A 7.5 mm power cable has to enter the top of a servo motor, sealed to IP65 and safe against a pull. Please design the housing it enters through; 20,000 a year.

Datum: x = 0 is the joint between the painted frame in front and the rear bracket, z = 0 is the top face, y = 0 the middle. The bracket's milled face runs from x = 0 to 11.5, and another housing starts at x = 16.3. The bracket has a 10 x 4 mm opening, long side across, at x = 6, and M2.5 threads right through its wall at x = 3.7, y = ±11. A rubber ring, 13 x 7 mm and 1.6 thick, lies round the opening.

The cable leaves forward. A rubber bush seals it; its stem is 9.04 mm over and 2.2 long, and its collar, 11.6 mm over and 2.5 long, stays outside. A metal ring on the jacket, 8.1 mm over and 4 long, takes the pull. Four 1.7 mm cores turn down into the opening, and resin will be poured round them. Height limit 18 mm; surface up to 95 C.

The cap is both a lid and a mould for the resin, so it is a shell, open below: PBT with 30 % glass, flame-rated, injection-moulded with a slide for the cable's way. The resin is cast against a plug and stops 1.2 mm short of the rim, so that its face squeezes the 1.6 mm rubber ring by a quarter.

- It measures 22.5 x 26.5 x 13 mm with 1.6 mm walls. At the screws they thin to 1.4 mm beside the recesses and 0.75 mm outside the holes. It ends level with the bracket and reaches 11 mm over the frame, because jacket, ring and bend don't fit over the bracket alone.
- Over the frame its underside is raised by 0.4 mm. It therefore seats on the milled face only, whatever the paint's thickness.
- The front wall has a 9.1 mm seat, 2.2 deep, for the bush, then a 1 mm shoulder with a 7.6 mm hole. The 8.1 mm ring can't pass that.
- Screw seats are 4 mm high in side recesses, so an 8 mm screw has 4 mm in the bracket. The threads lead into the motor outside the rubber ring, so the screws are set in thread-locking compound that seals them.
- Walls have 1.5 degrees of draft.

The model, in CadQuery:

```python
"""Power cap.

x = 0 is its front wall, 11 mm ahead of the brief's datum; z = 0 is the top face.
REAR_AT, at and slot_at are counted from the motor's mounting face.
"""

import math
import cadquery as cq

BODY = 80
FRAME_AT = 21
FRAME_LONG = 60
REAR_AT = FRAME_AT + FRAME_LONG
CAP_SEAT, CAP_RECESS_R, CAP_HOLE, CAP_DRAFT = 4, 2.8, 2.8, 1.5
CAP_WALL, CAP_SHOULDER, CAP_RELIEF = 1.6, 1, 0.4
GROMMET_WALL = 0.9
CABLE_SQUEEZE = 0.2
POWER_CAP = dict(at=70, long=22.5, wide=26.5, high=13, front_clip=0, rear_clip=4, bevel=(2.5, 6), crown_r=1.5, screw_x=14.7, screw_y=11,
                 cable=7.5, cable_z=6.2, entry=(0, 0), heading=0, collar=11.6, collar_long=2.5,
                 boss=4.1, seat=2.2, crimp=4, jacket=8.5, slot=(10, 4), slot_at=87, spout=3.6)


def tan(degrees):
    return math.tan(math.radians(degrees))


def below(z):
    """The plane at z, looking down."""
    return cq.Plane(origin=(0, 0, z), xDir=(1, 0, 0), normal=(0, 0, -1))


def cap_screws(cap):
    return [(cap["screw_x"], side * cap["screw_y"]) for side in (1, -1)]


def cap_outline(cap, corner):
    """The cap's plan, with its corners rounded."""
    long, side, clip = cap["long"], cap["wide"] / 2, cap["rear_clip"]
    points = [
        (0, -side),
        (long - clip, -side),
        (long, clip - side),
        (long, side - clip),
        (long - clip, side),
        (0, side),
        (0, -side),
    ]
    return cq.Sketch().polygon(points).vertices().fillet(corner).reset()


def cap_relief(cap):
    """Where a cap overhangs the frame it stands clear of it, so that it seats on the milled face alone"""
    return (
        cq.Workplane("XY")
        .box(2 * BODY, 2 * BODY, 2 * CAP_RELIEF)
        .translate((REAR_AT - cap["at"] + CAP_RELIEF - BODY, 0, 0))
    )


def cap_bevel(cap, inset=0.0):
    """What the sloping rear of the crown takes away, seen from the side."""
    (run, fall), end, top = cap["bevel"], cap["long"] - inset, cap["high"]
    return (
        cq.Workplane("XZ")
        .polyline([(end + run / 2, top - 1.5 * fall), (end + run / 2, top + fall), (end - 2 * run, top + fall)])
        .close()
        .extrude(cap["wide"], both=True)
    )


def cap_room(cap):
    """The hollow, led round the screws at radius boss and kept behind the cable's wall."""
    front, rear = cap["seat"] + CAP_SHOULDER, cap["long"] - CAP_WALL
    side = cap["wide"] / 2 - CAP_WALL
    boss_x, boss_y = cap["screw_x"] - cap["boss"], cap["screw_y"] - cap["boss"]
    points = [
        (front, -side),
        (boss_x, -side),
        (boss_x, -boss_y),
        (rear, -boss_y),
        (rear, boss_y),
        (boss_x, boss_y),
        (boss_x, side),
        (front, side),
        (front, -side),
    ]
    plan = (
        cq.Sketch()
        .polygon(points)
        .vertices("not (<X or >X or <Y or >Y)")
        .fillet(cap["boss"])
        .reset()
        .vertices("<X or >X or <Y or >Y")
        .fillet(0.5)
        .reset()
    )
    return (
        cq.Workplane("XY")
        .placeSketch(plan)
        .extrude(cap["high"] - CAP_WALL, taper=CAP_DRAFT)
        .cut(cap_bevel(cap, CAP_WALL))
    )


cap = POWER_CAP

shell = (
    cq.Workplane("XY")
    .placeSketch(cap_outline(cap, cap["crown_r"] + 0.5))
    .extrude(cap["high"], taper=CAP_DRAFT)
    .cut(cap_bevel(cap))
    .faces(">Z")
    .edges()
    .fillet(cap["crown_r"])
)

recess_wide = 2 * (CAP_RECESS_R + (cap["high"] - CAP_SEAT) * tan(1))
recesses = (
    cq.Workplane(below(cap["high"]))
    .pushPoints([(x, y + math.copysign(3, y)) for x, y in cap_screws(cap)])
    .slot2D(6 + recess_wide, recess_wide, 90)
    .extrude(cap["high"] - CAP_SEAT, taper=1)
)
shell = shell.cut(recesses)
shell = shell.cut(cap_room(cap))  # for the cores and the resin
shell = shell.cut(cap_relief(cap))

for x, y in cap_screws(cap):
    shell = shell.cut(cq.Workplane(obj=cq.Solid.makeCone(CAP_HOLE / 2 + 0.05, CAP_HOLE / 2, CAP_SEAT, pnt=cq.Vector(x, y, 0))))

# The grommet's seat and the throat that the jacket passes
seat, throat = (cap["cable"] - CABLE_SQUEEZE) / 2 + GROMMET_WALL, cap["cable"] / 2 + 0.05
shell = shell.cut(
    cq.Workplane("YZ", origin=(-1, 0, cap["cable_z"])).circle(seat).extrude(1 + cap["seat"])
)
shell = shell.cut(
    cq.Workplane("YZ", origin=(0, 0, cap["cable_z"])).circle(throat).extrude(cap["seat"] + CAP_SHOULDER + 1.5)
)

result = shell
```
